Slack film can drift forward off the former that folds it. We need a strap across its front to keep it there without touching it in normal running.

Measure sideways from the film's centre plane, and forward from the front faces of the two clamps that hold the strap. The clamps have M6 threads for thumb screws, 137 mm to the left and 97 mm to the right, at the same height.

At that height the film's front is 46 mm forward and 136 mm wide, and its edges are already folded about 17 mm back. It leans 14.8° from upright, with its top toward the clamps, and widens by 0.37 mm for each millimetre of height.

The operator threads new film with the strap off, so it has to come away forward by hand. It carries no steady load. The surroundings are dusty with food powder and wiped daily. Quantity: 300 a year.

A loop that is open to the rear can be lifted off forward and put back round film that is already threaded. That makes it a strip with four bends, laser-cut and folded from 304, which needs no paint near the film.

The strip is 20 mm high and 3 mm thick. Its inside is 154 mm wide, and the inner face of its front stands 55 mm ahead of the clamps. Because the film leans, the closest point is at the strap's lower edge, where about 6 mm remains. The sides keep a little over 6 mm as well. Running film therefore stays clear, and slack film is caught within a few millimetres.

The two feet differ in length because the clamps are not symmetrical about the film. Each has a slot of 6.6 x 12.6 mm, which lets the strap shift 3 mm either way to centre it on the film. The slots are closed, so the thumb screws come right out when it is removed.

The model, in FreeCAD:

```python
"""Film strap, in the machine's coordinates.

x runs to the right, with the film's centre plane at x = 145; y runs to the rear, with the clamps' front faces at y = 36; z runs up, with the thumb screws at z = 1222.
"""

import math

import FreeCAD as App
import Part
from FreeCAD import Vector

FILM_X = 145


def outline(corners, z):
    """A face at height z through corners (x, y) or (x, y, radius)."""
    spots, runs = [Vector(c[0], c[1], z) for c in corners], []
    for k, corner in enumerate(corners):
        here = spots[k]
        if len(corner) < 3:
            runs.append([here])
            continue
        back = (spots[k - 1] - here).normalize()
        on = (spots[(k + 1) % len(spots)] - here).normalize()
        half, r = back.getAngle(on) / 2, corner[2]
        middle = here + (back + on).normalize() * (r / math.sin(half) - r)
        runs.append([here + back * (r / math.tan(half)), middle, here + on * (r / math.tan(half))])
    edges = []
    for run, following in zip(runs, runs[1:] + runs[:1]):
        if len(run) == 3:
            edges.append(Part.Arc(*run).toShape())
        edges.append(Part.LineSegment(run[-1], following[0]).toShape())
    return Part.Face(Part.Wire(edges))


POST_X = (-14, 264)
POST_Y = 48
STRAP_Z = 1222
STRAP_W = 20
STRAP_T = 3
STRAP_Y = -22
CLAMP_Y, CLAMP_OFFSET = POST_Y - 12, 22  # front faces of the clamps; from the post that carries a clamp to its thumb screw
KNOB_X = (POST_X[0] + CLAMP_OFFSET, POST_X[1] - CLAMP_OFFSET)


def knob_slot(x, z):
    y, r = CLAMP_Y - STRAP_T, 3.3
    a, b = Vector(x - 3, y, z - r), Vector(x + 3, y, z - r)
    c, d = Vector(x + 3, y, z + r), Vector(x - 3, y, z + r)
    wire = Part.Wire([
        Part.LineSegment(a, b).toShape(),
        Part.Arc(b, Vector(x + 3 + r, y, z), c).toShape(),
        Part.LineSegment(c, d).toShape(),
        Part.Arc(d, Vector(x - 3 - r, y, z), a).toShape(),
    ])
    return Part.Face(wire).extrude(Vector(0, STRAP_T, 0))


left, right, rear = FILM_X - 80, FILM_X + 80, CLAMP_Y - STRAP_T
inside, outside = 4, 4 + STRAP_T  # bend radii
section = [
    (KNOB_X[0] - 14, rear),
    (left, rear, inside),
    (left, STRAP_Y, outside),
    (right, STRAP_Y, outside),
    (right, rear, inside),
    (KNOB_X[1] + 14, rear),
    (KNOB_X[1] + 14, CLAMP_Y),
    (right - STRAP_T, CLAMP_Y, outside),
    (right - STRAP_T, STRAP_Y + STRAP_T, inside),
    (left + STRAP_T, STRAP_Y + STRAP_T, inside),
    (left + STRAP_T, CLAMP_Y, outside),
    (KNOB_X[0] - 14, CLAMP_Y),
]
strap = outline(section, STRAP_Z - STRAP_W / 2).extrude(Vector(0, 0, STRAP_W))
for x in KNOB_X:
    strap = strap.cut(knob_slot(x, STRAP_Z))

result = strap
Part.show(result)
```
